Cables for a router's carriage travel in a drag chain behind the gantry, and the chain's lower run needs a support. The gantry has two uprights, 12 mm thick and 378 mm apart inside, with flush rear faces. Take the midpoint between them on those faces as datum. An M4 thread sits in each rear face at x ±195, 7 mm above the level on which the chain lies.

The chain is 27 mm wide, with its centre line 17 mm behind the faces. Two M3 screws, 8 mm apart across the chain, hold its fixed end at x 19; from there it lies to the right, as far as x 195. The cables come up from below at x -184, in a bundle about 12 mm thick that must not chafe, and are tied down by an M3 screw at x -82. Chain and cables weigh under 0.5 kg. Yearly quantity 3,000.

The support has to bridge 378 mm and be screwed to two vertical faces, so I choose stock angle, 35 x 18 x 3 mm. The 18 mm leg stands against the uprights and stiffens the span; the 35 mm leg is the floor. Cut to 402 mm, it covers both uprights.

The chain runs 0.5 mm from the upright leg, so the M4 screws are countersunk into it. A projecting head would catch the links.

The cables come up through a 22 mm hole that takes a rubber grommet, so they never touch the metal edge. The chain's end and the cable tie screw into M3 threads through the floor.

At the right the free corner is cut back 20 mm at a slant, so the last link is only partly carried there. Sawing, drilling and tapping give the tray its shape.

The part in build123d (millimetres):

```python
"""X chain tray."""

import math
from typing import NamedTuple
from build123d import *

GANTRY_X, GANTRY_Y, GANTRY_SPAN = -11, 420, 378
UPRIGHT_T = 12
UPRIGHT_W = 98
GANTRY_W, GANTRY_REAR = GANTRY_SPAN + 2 * UPRIGHT_T, GANTRY_Y + UPRIGHT_W
END_SCREW = (12, 4)
ANGLE_T = 3
TRAY_W = 35
X_TRAY_H = 18
X_TRAY_MITRE = 30
X_TRAY_SCREW_Z = 7
X_CHAIN_Y = 535
X_CHAIN_FIXED = 20
LOOM_HOLE_X, LOOM_HOLE_D = -195, 22
MOUNT_SCREW = 8
BEAM_TIE_X = -85
PITCH = {3: 0.5, 4: 0.7, 5: 0.8, 6: 1, 8: 1.25}
CLEAR = {3: 3.4, 4: 4.5, 5: 5.5, 6: 6.6, 8: 9}
SUNK_HEAD = {3: 6.72, 4: 8.96, 5: 11.2}  # ISO 10642
LEAD_IN = 0.4
DOWN = (0, 0, -1)
LEFT = (-1, 0, 0)
FORE = (0, -1, 0)
ON, UNDER = (Align.CENTER, Align.CENTER, Align.MIN), (Align.CENTER, Align.CENTER, Align.MAX)
CUT, SIDES = Mode.SUBTRACT, (-1, 1)


class Holes(NamedTuple):
    """Like holes that start at spots and run along way. A tapped or bored hole is blind unless it goes through."""

    name: str
    way: tuple
    spots: list
    d: float
    depth: float
    kind: str = "drill"  # drill, ream, tap, bore (H7) or pocket
    through: bool = False
    counterbore: tuple = ()
    sink: float = 0
    follows: bool = False  # a hole that is there already

    @property
    def core(self):
        """Size and depth of the tap drill."""
        return self.d - PITCH[self.d], self.depth + 3 * PITCH[self.d]

    @property
    def mouth(self):
        return self.sink or (self.d + 2 * LEAD_IN if self.kind in ("bore", "pocket") else 0)


def cut_holes(table):
    for h in table:
        with Locations([Plane(spot, z_dir=-Vector(h.way)) for spot in h.spots]):
            if h.counterbore:
                CounterBoreHole(h.d / 2, h.counterbore[0] / 2, h.counterbore[1], h.depth)
            else:
                Cylinder(h.d / 2, h.depth, align=UNDER, mode=CUT)
            if h.mouth:
                Cone(h.d / 2, h.mouth / 2, (h.mouth - h.d) / 2, align=UNDER, mode=CUT)
            if h.kind == "bore" and h.through:
                with Locations((0, 0, -h.depth)):
                    Cone(h.mouth / 2, h.d / 2, LEAD_IN, align=ON, mode=CUT)
            if h.kind == "ream":  # the drill's point
                with Locations((0, 0, -h.depth)):
                    Cone(0, h.d / 2, 0.3 * h.d, align=UNDER, mode=CUT)
            if h.kind == "tap" and not h.through:
                Cylinder(h.core[0] / 2, h.core[1], align=UNDER, mode=CUT)


def outline(*points):
    """A face through corners (x, y) or (x, y, radius)."""
    with BuildSketch() as face:
        Polygon(*[p[:2] for p in points], align=None)
        for radius in sorted({p[2] for p in points if len(p) > 2}):
            corners = [p[:2] for p in points if p[2:] == (radius,)]
            fillet([v for v in face.vertices() if any(math.dist((v.X, v.Y), c) < 1e-6 for c in corners)], radius)
    return face.sketch


def extruded(section, axis, start, end, mode=Mode.ADD):
    """Extrudes a section drawn in (y, z), (x, z) or (x, y) along X, Y or Z."""
    plane, way = {"X": (Plane.YZ, 1), "Y": (Plane.XZ, -1), "Z": (Plane.XY, 1)}[axis]
    extrude(plane.offset(way * start) * section, way * (end - start), dir=plane.z_dir, mode=mode)


def angle_section(width, height):
    """Stock angle with its heel at the origin; a negative size turns that leg round."""
    a, b = math.copysign(ANGLE_T, width), math.copysign(ANGLE_T, height)
    return outline((0, 0), (width, 0), (width, b), (a, b), (a, height), (0, height))


UPRIGHT_MIDDLES = [s * (GANTRY_SPAN + UPRIGHT_T) / 2 for s in SIDES]
X_TRAY_HOLES = [
    Holes("end screws", FORE, [(x, ANGLE_T, ANGLE_T + X_TRAY_SCREW_Z) for x in UPRIGHT_MIDDLES], CLEAR[4], ANGLE_T, sink=SUNK_HEAD[4]),
    Holes("chain screws", DOWN, [(X_CHAIN_FIXED - END_SCREW[0] - GANTRY_X, X_CHAIN_Y - GANTRY_REAR + s * END_SCREW[1], ANGLE_T) for s in SIDES], 3, ANGLE_T, "tap", through=True),
    Holes("tie mount screw", DOWN, [(BEAM_TIE_X - MOUNT_SCREW - GANTRY_X, X_CHAIN_Y - GANTRY_REAR, ANGLE_T)], 3, ANGLE_T, "tap", through=True),
    Holes("cable way", DOWN, [(LOOM_HOLE_X - GANTRY_X, X_CHAIN_Y - GANTRY_REAR, ANGLE_T)], LOOM_HOLE_D, ANGLE_T),
]

with BuildPart() as piece:
    extruded(angle_section(TRAY_W, X_TRAY_H), "X", -GANTRY_W / 2, GANTRY_W / 2)
    split(bisect_by=Plane((GANTRY_W / 2, 0, 0), z_dir=Vector(LEFT).rotate(Axis.Z, X_TRAY_MITRE)))
    cut_holes(X_TRAY_HOLES)

result = piece.part
```
